Between a toy's crown gear and its output gear, one compound gear must reduce by 3.6 and then by 4. It runs at about 635 rpm on a fixed 2 mm steel pin, greased, between case bosses whose faces stand 5.6 mm either side of the body's middle plane and measure 4.1 mm across. The driving nylon gear has 10 teeth of module 0.5, shifted +0.3, from 1.5 mm right to 2.8 mm left of that plane, at 11.5 mm centres. The crown on the same piece is 16.2 mm across, with the tips of its teeth 1.75 mm left and its back 4.1 mm left. The driven nylon gear has 40 teeth, shifted -0.3, from 2.7 to 4.9 mm right, at 12.5 mm centres. When its clutch slips it moves 0.5 mm to the left and must stay in mesh. It then loads the teeth with 3.5 N. A hub 5.2 mm across on its axis passes beside this gear. 100,000 are needed a year.

The ratios and centres give 36 teeth for the wheel and 10 for the pinion. The wheel is shifted by -0.3 and the pinion by +0.3, opposite to their mates, so both pairs keep standard centres while the small pinions get thicker roots.

The wheel is 2.2 mm wide, from 1.2 mm right to 1 mm left of the middle plane. When the output gear shifts, 1 mm is left between them. At 18.7 mm across its tips, the wheel also clears the neighbouring hub by about 0.5 mm. The pinion runs on from the wheel to 5.4 mm right, so the shifted gear stays in full mesh.

A hub balances it on the left. Over both ends the gear is 10.8 mm long, which steadies the wheel on its pin and leaves 0.4 mm of end play. The bore is 2.15 mm. I mould it in acetal, against the nylon mates. The hub is 6 mm wide, more than the boss it faces, so the gate's scar on its rim touches nothing. It still clears the crown's edge by about 0.35 mm, and the wheel's left face stands 0.75 mm off the crown's teeth.

CAD program (CadQuery, mm):

```python
"""Middle gear."""

import math
import cadquery as cq

DRAFT = 1
CRANK = (43, 47)
MODULE, PRESSURE, SHIFT, BACKLASH = 0.5, 20, 0.3, 0.05
PINION_TEETH = 10
MIDDLE_TEETH = 36
OUTPUT_TEETH = 40
CROWN = (23, 55)
MIDDLE_WHEEL = (-1.2, 1)
PIN_BORE = 2.15
HUB_END = 5.4
MIDDLE_HUB_D = 6  # wider than its bearing boss, so that the gate's scar runs free
CROSSWISE = "YZ"


def tan(degrees):
    return math.tan(math.radians(degrees))


def polar(radius, degrees, centre=(0, 0)):
    return centre[0] + radius * math.cos(math.radians(degrees)), centre[1] + radius * math.sin(math.radians(degrees))


def bearing(a, b):
    return math.degrees(math.atan2(b[1] - a[1], b[0] - a[0]))


FIRST_CENTRES, LAST_CENTRES = (MODULE * (PINION_TEETH + teeth) / 2 for teeth in (MIDDLE_TEETH, OUTPUT_TEETH))
SPAN = math.dist(CROWN, CRANK)
MIDDLE = polar(FIRST_CENTRES, bearing(CROWN, CRANK) - math.degrees(math.acos((FIRST_CENTRES ** 2 + SPAN ** 2 - LAST_CENTRES ** 2) / (2 * FIRST_CENTRES * SPAN))), CROWN)


def teeth(x, count, shift, turn=0.0):
    """An involute gear with a tooth at this angle."""
    pitch, pressure = MODULE * count / 2, math.radians(PRESSURE)
    base, root, tip = pitch * math.cos(pressure), pitch + MODULE * (shift - 1.25), pitch + MODULE * (shift + (0.9 if count < 12 else 1))
    involute = lambda angle: math.tan(angle) - angle
    half = lambda r: math.degrees((math.pi / 2 + 2 * shift * math.tan(pressure) - BACKLASH / MODULE) / count + involute(pressure) - involute(math.acos(min(1, base / r))))
    middle = (base + tip) / 2
    outline = cq.Workplane(CROSSWISE, origin=(x, 0, 0)).moveTo(*polar(root, turn - half(base)))
    for k in range(count):
        at = turn + 360 * k / count
        rise, fall = ([polar(r, at + side * half(r)) for r in (base, middle, tip)] for side in (-1, 1))
        outline = (
            outline.lineTo(*rise[0])
            .threePointArc(rise[1], rise[2])
            .lineTo(*fall[2])
            .threePointArc(fall[1], fall[0])
            .lineTo(*polar(root, at + half(base)))
            .lineTo(*polar(root, at + 360 / count - half(base)))
        )
    return outline.close()


wheel = teeth(
    MIDDLE_WHEEL[0], MIDDLE_TEETH, -SHIFT, bearing(MIDDLE, CROWN) + 180 / MIDDLE_TEETH
).extrude(MIDDLE_WHEEL[1] - MIDDLE_WHEEL[0])

pinion = teeth(
    MIDDLE_WHEEL[0], PINION_TEETH, SHIFT, bearing(MIDDLE, CRANK)
).extrude(-HUB_END - MIDDLE_WHEEL[0])

hub_length = HUB_END - MIDDLE_WHEEL[1]
hub = (
    cq.Workplane(CROSSWISE, origin=(MIDDLE_WHEEL[1], 0, 0))
    .circle(MIDDLE_HUB_D / 2 + tan(DRAFT) * hub_length)
    .extrude(hub_length, taper=DRAFT)
)

bore = cq.Workplane(CROSSWISE).circle(PIN_BORE / 2).extrude(HUB_END, both=True)

result = wheel.union(pinion).union(hub).cut(bore)
```
